Job: the ball of the thumb on a robot hand, a pad that sweeps with the thumb's swivel and against which a tool's handle can rest.

The only place to hold it is a flat on the swivel, 4.6 mm from the sweep axis. There are two M2 pilot holes, 4.5 mm to one side of that axis, at z = 5 and 11, each 4 mm deep in use. All heights count along the sweep axis from the swivel's datum.

Between flat and pad a piston swings. Its barrel reaches 11.7 mm out from the axis, and its pivot screw, at z = 19, reaches 15.6 mm. The pad's body therefore has to lie outside these, with its ball about 45 mm up. The handle presses there with 5 N.

It is seen and touched by visitors. One per hand, ten hands a year.

The load sits 34 mm above the upper screw, so the pad is a lever on a narrow foot: 5 N × 34 mm = 170 N mm.

The shell is 3 mm thick and 58 mm long. It starts about 10 mm wide below the screws and widens to some 32 mm at the ball. At the height of the piston's pivot screw its inside is about 18 mm from the axis, clear of the head.

Two posts, 5.6 mm across and joined by a web, bridge the gap to the flat. The M2 screws sit in counterbores, with their heads seated 14.6 mm from the axis.

A rib 3.4 mm thick stiffens the neck from inside. Near the upper screw it is 6.9 mm deep and would carry the load alone with 6 MPa; further up the widening shell takes over. Its inner edge slants outward as it rises, so that the barrel swings past under it.

White PA12, powder printed and tumbled, gives shell, posts and rib in one piece without a mould.

CAD program (CadQuery, mm):

```python
"""Thenar pad."""

import math
import cadquery as cq

CLEAR = {2: 2.3, 3: 3.3}
SINK = {2: 4.2, 3: 6}  # counterbores
INNER_X = 4.6
THENAR_SCREWS, THENAR_SEAT = [(-4.5, 5), (-4.5, 11)], 14.6
THENAR_RIB_X, THENAR_RIB = (-2.4, 1), [(-11, 5), (-15.6, 5), (-18.5, 14), (-22.4, 28), (-22.4, 38), (-13.8, 17), (-11, 12)]  # inside that pad's neck: (y, z)
PAD_T = 3
THENAR_PAD = [
    (1, -4, -16, 40, -4, 6), (14, -2, -20, 36, -6.5, 10), (28, 0, -24, 32, -7, 15), (40, 2, -24, 30, -14, 18),
    (49, 5, -21, 28, -16, 18), (55, 8, -16, 24, -13, 15), (59, 11, -9, 22, -11, 11),
], (4, 4)


def screw_seat(body, size, depth, plane, places, room=20):
    """A counterbore above each place and a clearance hole below it."""
    seats = cq.Workplane(plane).pushPoints(places).circle(SINK[size] / 2).extrude(room)
    holes = cq.Workplane(plane).pushPoints(places).circle(CLEAR[size] / 2).extrude(-depth)
    return body.cut(seats).cut(holes)


def eased(rows, stations, values):
    """Rows at the given values, on curves that pass through the rows at their stations and never overshoot them."""
    steps = [b - a for a, b in zip(stations, stations[1:])]
    rates = [[(v - u) / h for u, v in zip(a, b)] for a, b, h in zip(rows, rows[1:], steps)]
    slopes = [rates[0], *([2 * p * q / (p + q) if p * q > 0 else 0 for p, q in zip(a, b)] for a, b in zip(rates, rates[1:])), rates[-1]]
    out = []
    for value in values:
        k = min(max(sum(s <= value for s in stations) - 1, 0), len(steps) - 1)
        t, h = (value - stations[k]) / steps[k], steps[k]
        out.append([(1 + 2 * t) * (1 - t) ** 2 * a + t * (1 - t) ** 2 * h * p + t * t * (3 - 2 * t) * b + t * t * (t - 1) * h * q for a, b, p, q in zip(rows[k], rows[k + 1], slopes[k], slopes[k + 1])])
    return out


def pad_sections(pad, wall=PAD_T, count=24):
    """Sections of a curved shell with round edges and round ends; a thinner wall gives its core."""
    rows, (low, high) = pad
    first, last, turns = rows[0][0], rows[-1][0], [math.radians(a) for a in range(14, 91, 4)]
    stations = [(first + low * (1 - math.cos(a)), math.sin(a)) for a in turns] + [(last - high * (1 - math.cos(a)), math.sin(a)) for a in reversed(turns)]
    run = [0]
    for a, b in zip(stations, stations[1:]):
        run.append(run[-1] + math.hypot(b[0] - a[0], min(20, 5 * low) * (b[1] - a[1])))
    stations = eased(stations, run, [run[-1] * k / (count - 1) for k in range(count)])
    sections = []
    for z, share in stations:
        (_, x, y, radius, start, end), ahead = eased(rows, [r[0] for r in rows], [z, z + 0.01])
        steep = math.hypot(1, (ahead[2] - y) / 0.01)
        half = wall / 2 * steep * math.sqrt(min(1, 0.15 + min(z - first, last - z) / PAD_T))
        middle, reach, core = (start + end) / 2 / radius, max((end - start) / 2 * share - half, 0.3) / radius, radius - PAD_T / 2 * steep
        spot = lambda a, r: cq.Vector(x + r * math.sin(a), y + radius - r * math.cos(a), z)
        a, b = middle - reach, middle + reach
        corners = [spot(a, core + half), spot(b, core + half), spot(b, core - half), spot(a, core - half)]
        crowns = [spot(middle, core + half), spot(b + half / core, core), spot(middle, core - half), spot(a - half / core, core)]
        sections.append(cq.Wire.assembleEdges([cq.Edge.makeThreePointArc(p, crown, q) for p, crown, q in zip(corners, crowns, corners[1:] + corners)]))
    return sections


def pad_posts(pad, d, places):
    """Posts that rise from each place, along -y, into a pad's wall."""
    wider = [(*row[:4], row[4] - d / 2, row[5] + d / 2) for row in pad[0]], (1, 1)
    core = cq.Solid.makeLoft(pad_sections(wider, PAD_T / 3, 12))
    posts = []
    for place in places:
        pieces = cq.Solid.makeCylinder(d / 2, 30, place, cq.Vector(0, -1, 0)).cut(core).Solids()
        posts.append(min(pieces, key=lambda s: (s.Center() - place).Length))
    return posts


shell = cq.Workplane(obj=cq.Solid.makeLoft(pad_sections(THENAR_PAD)))
for post in pad_posts(THENAR_PAD, 5.6, [cq.Vector(x, -INNER_X, z) for x, z in THENAR_SCREWS]):
    shell = shell.union(cq.Workplane(obj=post))

(screw_x, low_z), (_, high_z) = THENAR_SCREWS
web = (
    cq.Workplane("XZ", origin=(0, -INNER_X, 0))
    .moveTo(screw_x, (low_z + high_z) / 2)
    .rect(PAD_T, high_z - low_z)
    .extrude(THENAR_SEAT - INNER_X)
)
rib = (
    cq.Workplane("YZ", origin=(THENAR_RIB_X[0], 0, 0))
    .polyline(THENAR_RIB)
    .close()
    .extrude(THENAR_RIB_X[1] - THENAR_RIB_X[0])
)
shell = shell.union(web).union(rib)
shell = screw_seat(shell, 2, THENAR_SEAT, cq.Plane.named("XZ", (0, -THENAR_SEAT, 0)), THENAR_SCREWS, room=8)

result = shell
```
